- Job: carry a camera block at the right height in a sealed housing, so that its lens lines up with the window.
- Datum: the housing's inner floor, under the middle of the camera.
- Window axis: 35 mm above the floor.
- Camera: 60 mm long, 46 mm wide and 56 mm high, with the lens at mid-height, up to 270 g. Two M3 threads in its underside, 20 mm ahead of and behind the middle, 8 mm deep.
- Housing floor: 3 mm thick, with matching 3.4 mm holes. M3 × 16 screws come up from below.
- Room: 59 mm between the screw bosses beside the floor, 132 mm lengthwise.
- Slid in from the back, with jolts of about 5 g on rough ground.
- One size must suit both cameras. 120 a year.

The lens sits 28 mm above the camera's underside and the window 35 mm above the floor, so the sled is 7 mm thick.

It is a plain spacer with a light load: 270 g at 5 g is 13 N. I print it in PA12 from powder. That needs no tooling at 120 a year, and a change of camera means only a new thickness.

It is as long as the camera, 60 mm, and 40 mm wide, which keeps it nearly 10 mm clear of the bosses on each side as it slides in. Two 3.4 mm holes let the screws pass straight through into the camera. They clamp floor, sled and camera together, and 16 − 3 − 7 = 6 mm of thread is left in the camera's 8 mm holes.

A 24 mm square window in the middle takes out about a quarter of the material. It leaves 6 mm between its edge and each screw hole.

The part in build123d (millimetres):

```python
"""Camera sled."""

from functools import cache
from build123d import *

CLEAR = {2.5: 2.9, 3: 3.4, 4: 4.5, 5: 5.5, 6: 6.6, 8: 9}
SLED = (60, 40, 7)
CAMERA_SCREW = 20
HANG = (Align.CENTER, Align.CENTER, Align.MAX)
BOTH = (-1, 1)


def drill(places, d, depth):
    with Locations(*places):
        Cylinder(d / 2, depth, align=HANG, mode=Mode.SUBTRACT)


@cache
def make_camera_sled():
    with BuildPart() as sled:
        with BuildSketch():
            RectangleRounded(*SLED[:2], 4)
            RectangleRounded(24, 24, 4, mode=Mode.SUBTRACT)
        extrude(amount=SLED[2])
        drill([Pos(s * CAMERA_SCREW, 0, SLED[2]) for s in BOTH], CLEAR[3], SLED[2])
    return sled.part


result = make_camera_sled()
```
